Each end of a toothed drive belt is held between two plates. The lower one has grooves for the teeth; please design the upper one, which presses the belt into them. The belt is 32 mm wide, its back is 1.5 mm thick above the tooth roots, and it pulls with up to 2,240 N.

Datum: centre of the plane where the plates meet. The lower plate is 66 mm along the belt and 62 across. It has M4 threads at (±28, ±25), for screws that come down through the carriage, and two more at (15, 25) and (−15, −25) that must close the clamp before the carriage plate goes on. That plate then lies flat, 7.5 mm above the datum. Two 4 mm dowels at (0, ±25) tie all three plates together and should stay with yours. 600 a year.

The clamp must grip the belt the same way every time, whoever tightens it. So the squeeze is cut into the part: a channel 33 mm wide and 1.3 mm deep for a back of 1.5 mm. When the lands on both sides meet the lower plate, the belt is pressed by 0.2 mm and more torque changes nothing.

I mill it from 6061 to the lower plate's outline, 66 × 62 mm, and face it to 7.5 mm. That leaves 6.2 mm over the belt and lands 14.5 mm wide for all the holes. The two closing screws are countersunk 0.2 mm below the top, so the carriage plate lies flat over them. The other four pass through 4.5 mm holes.

The dowel holes are 3.98 mm, a press fit, so the dowels come off with this plate when the belt is changed.

CAD program (FreeCAD, mm):

```python
"""Pressure plate."""

import FreeCAD as App
import Part
from FreeCAD import Vector

CLEAR = {3: 3.4, 4: 4.5, 5: 5.5, 6: 6.6}
SUNK_HEAD = {3: (6.72, 2), 4: (8.96, 2.5)}  # ISO 10642: head, key
MOUTH = 0.3
DOWEL_PRESS = 3.98
BLOCK_H = 24
SEAT_Z = 34
AXIS_Z = 39
BELT_BACK = 1.5
PULLEY_D = 37
SADDLE_Z = SEAT_Z + BLOCK_H
LIP_T = 7
BRIDGE_Z = SADDLE_Z + LIP_T
CLAMP_HOLES = [(s * 28, t * 25) for s in (-1, 1) for t in (-1, 1)]
CLAMP_L = 66
CLAMP_W = 62
BELT_WAY = 33
BELT_SQUEEZE = 0.2  # when the plates' lands meet
JAW_SCREWS, JAW_SCREW_SINK = [(s * 15, s * 25) for s in (-1, 1)], 0.2  # they close a clamp on the belt before the bridge plate covers it
CLAMP_DOWELS = [(0, s * 25) for s in (-1, 1)]
CLAMP_Z = AXIS_Z + PULLEY_D / 2
PRESSURE_T = BRIDGE_Z - CLAMP_Z


def sunk_hole(radius, sink_radius, point, direction):
    """A hole through the plate with a 90 degree countersink at the point."""
    hole = Part.makeCylinder(radius, PRESSURE_T, point, direction)
    sink = Part.makeCone(sink_radius, 0, sink_radius, point, direction)
    return hole.fuse(sink)


plate = Part.makeBox(CLAMP_L, CLAMP_W, PRESSURE_T, Vector(-CLAMP_L / 2, -CLAMP_W / 2, 0))
plate = plate.cut(Part.makeBox(CLAMP_L, BELT_WAY, BELT_BACK - BELT_SQUEEZE, Vector(-CLAMP_L / 2, -BELT_WAY / 2, 0)))
for x, y in CLAMP_HOLES:
    plate = plate.cut(Part.makeCylinder(CLEAR[4] / 2, PRESSURE_T, Vector(x, y, 0)))
for x, y in JAW_SCREWS:
    plate = plate.cut(sunk_hole(CLEAR[4] / 2, SUNK_HEAD[4][0] / 2 + JAW_SCREW_SINK, Vector(x, y, PRESSURE_T), Vector(0, 0, -1)))
for x, y in CLAMP_DOWELS:
    plate = plate.cut(sunk_hole(DOWEL_PRESS / 2, DOWEL_PRESS / 2 + MOUTH, Vector(x, y, 0), Vector(0, 0, 1)))

result = plate.removeSplitter()
Part.show(result)
```
